Design the plate from which a mixer's motor hangs; it sinks 1.5 mm with the motor when a tube is pressed, then lands. Take the motor's axis and the plate's underside as datum, y backwards. The motor has a 22 mm pilot and four M3 screws at 17 mm radius, on the x and y axes. A leaf spring is clamped on top from y -36 to -24, 70 wide, with M4 screws at (±26, -30); behind that its arms run free outside x ±25. The landing faces lie outside a 51 mm round well and a 36 mm wide front channel, and a wall rises at y 24. A microswitch hangs in front, its back at y -42.5, on two M2 screws at x -16.75 and -7.25, 7 mm below the underside. The worst push is 48 N down and 13 N sideways, 71 mm up. Spills may reach it. Make 10,000 a year.

A flat carrier with one bracket for the switch suits a stamping: DC01, 3.04 mm thick, pierced, blanked, bent once, drilled and tapped for the switch's two M2 screws, and zinc plated. Their 1.6 mm core holes are only about half as wide as the plate is thick, too narrow to pierce.

The front is 70 mm wide to back the whole spring end. Behind it the plate narrows to 48 mm, 1 mm inside the spring's free arms. It ends at y 22.5, clear of the wall by 1.5 mm. It reaches past the round well at its rear corners and beside the front channel, and lands there.

The sideways push bends it with 13 × 71 = 920 N mm. Across the pilot and two screw holes 19 mm of width remains, with a section modulus of 29 mm³, so the stress is about 32 MPa. Most of the push down goes into the landing faces, close beside the motor's screws.

The switch tab is 18 mm wide and bends down to 14 mm below the underside, with a 2 mm inside radius. The bend starts 1.5 mm beyond the plate's edge, and the corners there are rounded, so it doesn't tear into the plate.

The model, in OpenSCAD:

```openscad
// Motor plate.

$fn = 96;
eps = 0.01;

LEAF_HALF = 35;
LEAF_FREE = 48;
BAR_W = 12;
CLAMP_X = 26;
CLAMP_Y = (LEAF_FREE + BAR_W) / 2;
CLAMP_HOLE = 4.5;
STRUTS = [for (side = [1, -1]) [side * CLAMP_X, -CLAMP_Y]];
STRUT_L = 50;
BALLAST_Z = 28;
PLATE_T = 3.04;  // 11 gauge
PLATE_R = 3;
PLATE_HALF = 24;
PLATE_BACK = 22.5;
PLATE_Z = BALLAST_Z + STRUT_L;
TAB_X = -12;
TAB_ROOT = -CLAMP_Y - BAR_W / 2;
TAB_W = 18;
TAB_GAP = 1.5;
TAB_DROP = 14;
TAB_R = 2;
TAB_SIDES = [TAB_X - TAB_W / 2, TAB_X + TAB_W / 2];
PLATE_SIDE = [
    [LEAF_HALF, TAB_ROOT],
    [LEAF_HALF, -LEAF_FREE / 2],
    [PLATE_HALF, -LEAF_FREE / 2],
    [PLATE_HALF, PLATE_BACK]
];
PLATE_OUTLINE = concat(PLATE_SIDE, [for (i = [3:-1:0]) [-PLATE_SIDE[i][0], PLATE_SIDE[i][1]]]);
TAB_BEND = TAB_ROOT - TAB_GAP;
TAB_FACE = TAB_BEND - TAB_R - PLATE_T;
MOTOR_PILOT = 22;
MOTOR_SCREWS = [[17, 0], [0, 17], [-17, 0], [0, -17]];
SWITCH_Z = 71;
SWITCH_PITCH = 9.5;
SWITCH_HOLES = [for (side = [-1, 1]) side * SWITCH_PITCH / 2];

module plate_holes() {
    circle(d = MOTOR_PILOT + 0.2);
    for (at = MOTOR_SCREWS) translate(at) circle(d = 3.4);
    for (at = STRUTS) translate(at) circle(d = CLAMP_HOLE);
}

// Root of the tab, flared into the plate's front edge
module tab_neck() {
    difference() {
        translate([TAB_SIDES[0] - TAB_GAP, TAB_BEND])
            square([TAB_W + 2 * TAB_GAP, TAB_GAP + 1]);
        for (x = [TAB_SIDES[0] - TAB_GAP, TAB_SIDES[1] + TAB_GAP])
            translate([x, TAB_BEND]) circle(TAB_GAP);
    }
}

module plan() {
    difference() {
        union() {
            // rounds both the outer and the inner corners
            offset(r = PLATE_R) offset(r = -2 * PLATE_R) offset(delta = PLATE_R)
                polygon(PLATE_OUTLINE);
            tab_neck();
        }
        plate_holes();
    }
}

function bend_arc(r, angles) =
    [for (a = angles) [TAB_BEND + r * cos(a), -TAB_R + r * sin(a)]];

// Bend and drop, seen from the side: y, z
module tab_side() {
    polygon(concat(
        [[TAB_ROOT, 0], [TAB_ROOT, PLATE_T]],
        bend_arc(TAB_R + PLATE_T, [90:3.75:180]),
        [[TAB_FACE, -TAB_DROP], [TAB_FACE + PLATE_T, -TAB_DROP]],
        bend_arc(TAB_R, [180:-3.75:90])
    ));
}

// Tab seen from the front: x, z
module tab_front() {
    difference() {
        hull() {
            for (x = [TAB_SIDES[0] + TAB_R, TAB_SIDES[1] - TAB_R])
                translate([x, TAB_R - TAB_DROP]) circle(TAB_R);
            translate([TAB_SIDES[0], 0]) square([TAB_W, PLATE_T + 1]);
        }
        for (x = SWITCH_HOLES)
            translate([TAB_X + x, SWITCH_Z - PLATE_Z]) circle(1);  // M2
    }
}

module tab() {
    intersection() {
        translate([TAB_SIDES[0] - eps, 0, 0])
            rotate([90, 0, 90])
                linear_extrude(TAB_W + 2 * eps) tab_side();
        translate([0, TAB_ROOT + eps, 0])
            rotate([90, 0, 0])
                linear_extrude(TAB_ROOT - TAB_FACE + 2 * eps) tab_front();
    }
}

module plate() {
    linear_extrude(PLATE_T) plan();
    tab();
}

plate();
```
